- Purpose: hold the rear end of a lift cylinder inside a box-shaped arm, and anchor two oil dampers that lie on top of the cylinder.
- Datum: the cylinder's axis. The arm's floor is 61 mm below it and its roof 85 mm above. The arm is 95.6 mm wide inside.
- Cylinder end: a 45 mm spigot and four M10 threads on a 72 mm square.
- Arm's floor: two M8 screws come up from below, 20 mm either side of centre.
- A 5 mm wire rope runs lengthwise, 52.5 mm above the axis, and must not rub.
- The dampers' eyes are 11.8 mm wide, centred 64 mm above the axis and 21.9 mm to each side. They turn on 8 mm shoulder screws with M6 threads.
- Loads: 1.26 kN lengthwise from the lift, and 500 N from each damper.
- Six a year.

One flat plate can do all of this, so the outline and the large hole are laser cut from S355, and the small holes and threads follow in a jig.

The thickness comes from the edge threads. At 15.88 mm, an M8 thread in the lower edge has almost 4 mm of steel on either side. The plate is 90 mm wide, which leaves 2.8 mm to each wall of the arm as it slides in.

A 45.4 mm hole centres the cylinder on its spigot, and four 11 mm holes take its screws.

Above the body rises a horn 31.75 mm wide. That width puts its side faces where a 12 mm shoulder centres each damper's eye at 21.9 mm. The horn ends 73 mm above the axis, 12 mm under the roof. An 11 mm hole through it gives the rope 3 mm all round and leaves 3 mm of steel below the dampers' threads.

The part in CadQuery (millimetres):

```python
"""Damper plate, drawn lying flat: the cylinder's axis is z, its end face is z = 0, and y points up to the arm's roof. BOX_Z and LIFT_Z are heights above the ground."""

import cadquery as cq

T16 = 15.88
SLIP = 0.4  # play of the cylinder's spigot in its hole
CLEAR = {5: 5.5, 6: 6.6, 8: 9, 10: 11}  # clearance holes, ISO 273
PITCH = {3: 0.5, 4: 0.7, 5: 0.8, 6: 1, 8: 1.25, 10: 1.5, 16: 2}  # coarse threads, ISO 261
BOX_WALL = 3
BOX_Z = 1811
BOX_FLOOR = BOX_Z + BOX_WALL
LIFT_TG = 72
LIFT_B = 45
LIFT_Z = 1875
MOUNT_W, MOUNT_TOP, MOUNT_SCREW, MOUNT_TAP = 90, 47, 20, 16  # the plates at the cylinder's ends
SHEAVE = 105
YOKE_IN = 31.75
DAMPER_UP, HORN_TOP, HORN_TAP, ROPE_WAY = 64, 73, 13, 11


def tap_drill(d):
    """The diameter of the drill for a thread."""
    return round(d - PITCH[d] + 0.01, 1)


def tapped(d, depth):
    """The room of a blind thread along +y, drilled three pitches deeper, with the drill's 118 degree point."""
    drill = tap_drill(d)
    bottom = depth + 3 * PITCH[d]
    return (
        cq.Workplane("XY")
        .polyline([
            (0, 0),
            (d / 2, 0),
            (d / 2, depth),
            (drill / 2, depth),
            (drill / 2, bottom),
            (0, bottom + 0.3 * drill),
        ])
        .close()
        .revolve(360, (0, 0, 0), (0, 1, 0))
    )


MOUNT_LOW = LIFT_Z - BOX_FLOOR


def cylinder_plate():
    plate = (
        cq.Workplane("XY")
        .center(0, (MOUNT_TOP - MOUNT_LOW) / 2)
        .rect(MOUNT_W, MOUNT_LOW + MOUNT_TOP)
        .extrude(T16)
        .edges("|Z")
        .fillet(5)
    )
    bore = cq.Workplane("XY").circle((LIFT_B + SLIP) / 2).extrude(T16)
    screws = cq.Workplane("XY").rarray(LIFT_TG, LIFT_TG, 2, 2).circle(CLEAR[10] / 2).extrude(T16)
    plate = plate.cut(bore).cut(screws)
    for side in (-1, 1):
        plate = plate.cut(tapped(8, MOUNT_TAP).translate((side * MOUNT_SCREW, -MOUNT_LOW, T16 / 2)))
    return plate


horn = (
    cq.Workplane("XY")
    .center(0, (MOUNT_TOP + HORN_TOP) / 2)
    .rect(YOKE_IN, HORN_TOP - MOUNT_TOP)
    .extrude(T16)
    .edges("|Z and >Y")
    .fillet(3)
)
rope_way = cq.Workplane("XY").center(0, SHEAVE / 2).circle(ROPE_WAY / 2).extrude(T16)
plate = cylinder_plate().union(horn).cut(rope_way)

# the pivots' tap drills meet in the middle of the horn
pivot_drill = (
    cq.Workplane("YZ", origin=(-YOKE_IN / 2, DAMPER_UP, T16 / 2))
    .circle(tap_drill(6) / 2)
    .extrude(YOKE_IN)
)
plate = plate.cut(pivot_drill)
for x in (-YOKE_IN / 2, YOKE_IN / 2 - HORN_TAP):
    thread = cq.Workplane("YZ", origin=(x, DAMPER_UP, T16 / 2)).circle(6 / 2).extrude(HORN_TAP)
    plate = plate.cut(thread)

result = plate
```
